The hollow core of a reel's crank grip is open at one end and needs a lid that can be taken out with a coin. The core has an M24 x 1 internal thread, 9 mm deep from its end face. The soft grip moulded round it stands 2.5 mm beyond that face and leaves a round pocket there, 26.6 mm across. Nothing may stand out of the pocket, as the palm lies over it. The lid bears only the hand's pressure and the coin's torque, but it sees salt, sweat and sun. Quantity: 4,000 a year.

This is a screw plug with a rim, turned from 6061 bar and chromed to stand sweat and salt. Aluminium is enough, since only a hand presses on it, and it keeps weight off the crank.

The rim is 26.5 mm across, which leaves 0.05 mm all round in the pocket, and 2.5 mm thick, so it ends flush with the grip. It seats on the core's end face.

Below it come 5.5 mm of M24 x 1 thread. The plug reaches 7 mm into the 9 mm thread, so the rim seats before the thread runs out. A groove 1.5 mm wide and 22.6 mm across under the rim lets the threading tool finish, and a 0.6 mm chamfer helps the fine thread to start.

The coin slot is 2.5 mm wide and 1.4 mm deep, right across the face. The plug is solid beneath, so the slot doesn't weaken it.

The model, in CadQuery:

```python
"""Grip cap, drawn about the grip's long axis z, which points out of the core's open end.

z = 0 is the axis of the crank's spindle; the core's end face, where the rim seats, is at z = 61.5.
"""

import cadquery as cq

GRIP_ENDS = (-29, 64)
CAP_D = 26.5
CAP_SLOT = (2.5, 1.4)
CORE_X = (-25, 61.5)
CAP_THREAD = 24
GRIP_CAP = [(0, CORE_X[1] - 7), (CAP_THREAD / 2, CORE_X[1] - 7), (CAP_THREAD / 2, CORE_X[1] - 1.5), (11.3, CORE_X[1] - 1.5), (11.3, CORE_X[1]),
            (CAP_D / 2, CORE_X[1]), (CAP_D / 2, GRIP_ENDS[1]), (0, GRIP_ENDS[1])]

cap = (
    cq.Workplane("XZ")
    .polyline(GRIP_CAP)
    .close()
    .revolve(360, (0, 0, 0), (0, 1, 0))
    .faces("<Z").edges("%CIRCLE").chamfer(0.6)
    .faces(">Z").edges("%CIRCLE").chamfer(0.3)
)

slot = (
    cq.Workplane("XY", origin=(0, 0, GRIP_ENDS[1] - CAP_SLOT[1]))
    .rect(CAP_D + 1, CAP_SLOT[0])
    .extrude(CAP_SLOT[1])
)

result = cap.cut(slot)
```
